- This plate carries the moving wheel units of a capping head on top of a carriage.
- Datum: the cap's axis and the carriage's top face; x towards the columns, y across.
- Carriage: 20 mm aluminium, present only from x = 31 mm on; it may be drilled. Other screw heads stand on it beyond y = ±150.
- End plates stand on this part from y = ±115 to ±127, with M6 threads in their lower edges at (±25, ±121).
- A post for the cap presser stands at x = −72, with M6 threads at y = ±8.
- Two bosses, 76 mm wide in x with 10 mm corners, hang down through this part and sweep as far as y = ±78.
- Load: air cylinders push the end plates apart with 415 N, 24 mm above this part's top; about 18 kg rests on it.
- 200 a year, wiped damp.

The bosses need a clear path, so the plate becomes a frame round one window of 80 × 160 mm, 2 mm clear of them on every side. The window's 8 mm corners suit a cutter and still pass the bosses.

The outline follows what stands on it: y = ±127 to the end plates' outer faces, x = −78 to carry the post, and x = +67 to lie on the carriage.

The cylinders' push bends the frame's two long bars, 38 and 27 mm wide. Taken at mid-thickness, 415 × 30 = 12.5 N m over 65 × 12² / 6 = 1,560 mm³ gives 8 MPa, even if nothing else ties the end plates. The 12 mm thickness comes from the M6 threads, which take 10 mm of each of the four carriage screws at x = 41 and 59, y = ±92, outside the window.

End plates and post are screwed from below through plain holes. Aluminium 6061-T6 keeps the lifted head light; the plate is milled, drilled, tapped and anodised.

CAD program (CadQuery, mm):

```python
"""Head base."""

import cadquery as cq

BOTH = (-1, 1)
CLEAR = {3: 3.4, 4: 4.5, 5: 5.5, 6: 6.6, 8: 9}
GUIDE_X = 119
BASE_T = 12
HEAD_X = 70
END_Y = 115
END_T = 12
POST_X = -72
POST_T = 12

BASE_HOLES = [(x, s * 92) for x in (41, 59) for s in BOTH]
END_HOLES = [(s * 25, side * (END_Y + END_T / 2)) for side in BOTH for s in BOTH]
POST_HOLES = [(POST_X, s * 8) for s in BOTH]


def window():
    """The wheel units' bosses slide in this opening."""
    return cq.Workplane("XY").rect(80, 160).extrude(BASE_T).edges("|Z").fillet(8)


x0, x1 = POST_X - POST_T / 2, GUIDE_X - HEAD_X + 18

result = (
    cq.Workplane("XY")
    .box(x1 - x0, 2 * (END_Y + END_T), BASE_T, centered=(False, True, False))
    .translate((x0, 0, 0))
    .cut(window())
    .faces(">Z")
    .workplane(origin=(0, 0, 0))
    .pushPoints(BASE_HOLES)
    .hole(6)
    .faces(">Z")
    .workplane(origin=(0, 0, 0))
    .pushPoints(POST_HOLES + END_HOLES)
    .hole(CLEAR[6])
)
```
